- Holds the spring plunger that locks a sliding liquid tank in its tray.
- Datum: the upper face of the tray's floor. The floor is 2 mm aluminium sheet with a 17 mm hole on the plunger's axis.
- Plunger: M16 x 1.5, with 26 mm of thread above its hexagon. The tip of its 8 mm pin stands 34 mm above the hexagon and draws back by 8.
- Locked, the pin must stand 7 mm above the datum, in a pocket of the tank. Drawn, it must lie below the datum, and nothing else may stand above it.
- Load: a full tank pushes the pin sideways with up to 170 N in a jolt.
- Wet, and splashed with spray liquid.
- 40 a year.

The plunger's own sizes give the length. Its hexagon has to seat 34 - 7 = 27 mm below the datum, and the floor takes 2 of those, so the boss is 25 mm long. The thread's end then lies 1 mm below the floor's surface, and the drawn pin does too, so the tank slides over both.

A 2 mm floor cannot hold an M16 thread, hence a solid boss welded under it. It is sawn from 30 mm round bar in 6061-T6, which leaves a 7 mm wall round the thread and a wide ring for the weld, so the 170 N reaches the sheet over a broad foot.

The thread goes right through and is cut after welding, since the heat would pull a finished one out of shape.

CAD program (build123d, mm):

```python
"""Latch boss, the way up that it is fitted; z = 0 is its lower face, 27 below the upper face of the tray's floor."""

from collections import namedtuple
from build123d import *

Bore = namedtuple("Bore", "at along d depth kind", defaults=("drill",))  # kind: drill, ream, tap (blind) or tap through
FOOTED = (Align.CENTER, Align.CENTER, Align.MIN)
DOWN = (0, 0, -1)
PITCH = {3: 0.5, 4: 0.7, 5: 0.8, 6: 1, 8: 1.25, 10: 1.5, 16: 2}
LATCH_BOSS = (30, 25)


def facing(point, direction):
    return Plane(point, z_dir=direction).location


def drill(holes):
    for d, depth, kind in dict.fromkeys(hole[2:] for hole in holes):
        with Locations(*[facing(hole.at, hole.along) * Pos(0, 0, -0.5) for hole in holes if hole[2:] == (d, depth, kind)]):
            Cylinder(d / 2, depth + 0.5, align=FOOTED, mode=Mode.SUBTRACT)
            if kind == "tap":
                Cylinder(tap_drill(d) / 2, depth + 0.5 + 2 * PITCH[d], align=FOOTED, mode=Mode.SUBTRACT)
            if kind == "ream":
                with Locations((0, 0, depth + 0.5)):
                    Cone(d / 2, 0, 0.3 * d, align=FOOTED, mode=Mode.SUBTRACT)  # the drill's point


def tap_drill(d):
    return round(d - PITCH[d] + 0.01, 1)


def disc(d, z0, z1, at=(0, 0), mode=Mode.ADD):
    with Locations((*at, (z0 + z1) / 2)):
        Cylinder(d / 2, abs(z1 - z0), mode=mode)


LATCH_TAPS = [Bore((0, 0, LATCH_BOSS[1]), DOWN, 16, LATCH_BOSS[1] + 1, "tap through")]

with BuildPart() as boss:
    disc(LATCH_BOSS[0], 0, LATCH_BOSS[1])
    drill(LATCH_TAPS)

result = boss.part
```
